Behind a window in a vehicle's skirt sits a hand-operated switch: a battery isolator at one end, a key switch at the other. The same part holds either. 200 a year.

Datum: the switch's axis, level and square to the skirt.

- Both switches have a 22 mm threaded barrel, held by a ring nut 26 mm across flats.
- The isolator's body lies against the back of the part and reaches 19 mm above the axis.
- The window is 40 wide and 32 high, centred on the axis. The mounting face lies 18 mm behind the skirt's outer face, so that the knob does not stick out.
- The only structure nearby is a level steel sheet whose underside is 22 mm above the axis.
- A hand may push on the knob with 100 N.
- Seen through the window, the part should fill the view.

The sheet above is the only thing to hang from, so the part is a small flat plate welded to it by its top edge. The weld runs along the front, because behind the plate the isolator's body leaves only 3 mm under the sheet. It is 3 mm S235, cut by laser and coated together with the skirt corner.

A push of 100 N, 22 mm below the weld, bends it with 2.2 N m. Over 48 mm of width that gives 31 MPa, so no fold or rib is needed.

The plate is 48 × 44 mm. It overlaps the window by 4 mm at each side and 6 mm above and below, which hides what lies behind from anyone who looks straight in. But the plate stands 15 mm behind the 3 mm skirt, so from more than 15° to the side or 22° above, one sees past its edges. To fill the view from 45° above, its lower edge must come down by 9 mm, and from 45° to either side, each side must go out by 11 mm. That makes it 70 × 53 mm, with the hole still 22 mm below the top edge. The 22.3 mm hole sits in the middle and leaves about 11 mm of steel above and below, enough for the ring nut to seat on. The plate may be flipped or turned half round, but not a quarter: welded by a 44 mm edge, it would hold the switch 2 mm too low. So measure the top edge before welding: it is the 48 mm one. A plate of 70 × 53 mm must have the edge nearest the hole on top: turned half round, it would hold the switch 9 mm too low.

The model, in build123d:

```python
"""Switch plate. It carries the isolator or the key switch behind its window.

It is drawn lying down: z is the switch's axis and points out through the window, y is up, and the mounting face is at z = 0.
"""

from build123d import *

LEDGE_Z = 98
SKIRT_T = 3
CORNER_TOP_T = 4
WINDOW_Z = 72
BUTTON_HOLE = 22.3
SWITCH_PLATE_W = 48
CUT = Mode.SUBTRACT


def holes(d, points):
    with Locations(*points):
        Circle(d / 2, mode=CUT)


with BuildPart() as plate:
    with BuildSketch():
        Rectangle(SWITCH_PLATE_W, 2 * (LEDGE_Z - CORNER_TOP_T - WINDOW_Z))
        holes(BUTTON_HOLE, [(0, 0)])
    extrude(amount=-SKIRT_T)

result = plate.part
```
